Two of these lugs tie the tilt cylinder's rod to the hitch of a loader bucket. They stand 46 apart on a flat hitch plate and hold a 25 mm pin; the rod's eye between them is 40 wide.

Datum: the corner where the lower cross rib's top face meets the hitch plate's rear face. "Up" runs along the plate, "out" away from it.
- Pin: up 172, out 117.
- Upper rib: up 100 to 110, running right across the lugs' place.
- Both ribs reach out 83. The plate ends at up 199. All are weldable steel, 10 thick.
- The pin's keeper needs an M8 thread 40 from the pin, at up 136, out 100.

With the bucket fully dumped, the rod pushes 37 kN on the pair: 35 up and 14 toward the plate. When digging it pulls up to 28 kN, nearly straight out. Sand, rain, knocks. 120 lugs a year.

The pin lies 117 off the plate, so the rod's push tries to peel the lug away. I hold the lug at both ribs, about 110 apart, and let them take that moment as a couple.

The foot stands on the lower rib over its full 83 mm. A slot 10.4 wide and 83 deep slides over the upper rib, which stays whole from side to side. The slot leaves only some 37 mm of plate behind the rib, so the lug must be welded to the rib there to carry the force across.

S355, 10 mm, laser-cut, suits the welds and the load. Each lug takes 18.7 kN: 18,700 / (25 × 10) = 75 MPa on the pin's bore. A radius of 32 round the pin leaves 19.5 mm of steel.

The bore is reamed to 25 and the keeper's hole tapped M8 while the lug is still loose and flat. The pin is only 0.2 thinner than the bore, so both lugs are welded on a mandrel through their bores, which keeps them in line.

CAD program (OpenSCAD, mm):

```openscad
// Rod lug. Slotted over the upper rib, it stands on the lower one: the two take the rod's moment at full dump as a couple.
//
// Drawn in the loader's side view, whose (x, z) are the sketch's x and y; x points to the rear. The datum corner lies at (-414.0, 91.7).
// From there "up" leans 25 degrees from +y toward -x, and "out" points 25 degrees above +x.

$fn = 96;
eps = 0.01;

LUG_T = 10;
LUG_R = 32;
PIN_D = 25;
FLAG_L = 40;
FLAG_D = 8;
TILT_EYE = [-381, 297];
HEEL = [-407, 53];
BACK_LEAN = 25;
HITCH_T = 10;
LOW_RIB_S = 28;
RIB_S = 138;
RIB_N = 93;
RIB_T = 10;
SLEEVE_S = LOW_RIB_S + RIB_T;
TOP_S = 182;
SLOT_GAP = 0.2;  // each side of the rib

// Places a sketch on the bucket's back: x runs out behind it, y up along it.
module on_back() {
    translate(HEEL) rotate(BACK_LEAN) children();
}

module outline() {
    hull() {
        on_back() polygon([[HITCH_T, SLEEVE_S], [RIB_N, SLEEVE_S], [HITCH_T, TOP_S]]);
        translate(TILT_EYE) circle(r = LUG_R);
    }
}

module slot() {
    on_back()
        translate([HITCH_T - eps, RIB_S - SLOT_GAP])
            square([RIB_N - HITCH_T + eps, RIB_T + 2 * SLOT_GAP]);
}

linear_extrude(height = LUG_T)
    difference() {
        outline();
        slot();
        translate(TILT_EYE) circle(d = PIN_D);
        translate(TILT_EYE - [0, FLAG_L]) circle(d = FLAG_D);
    }
```
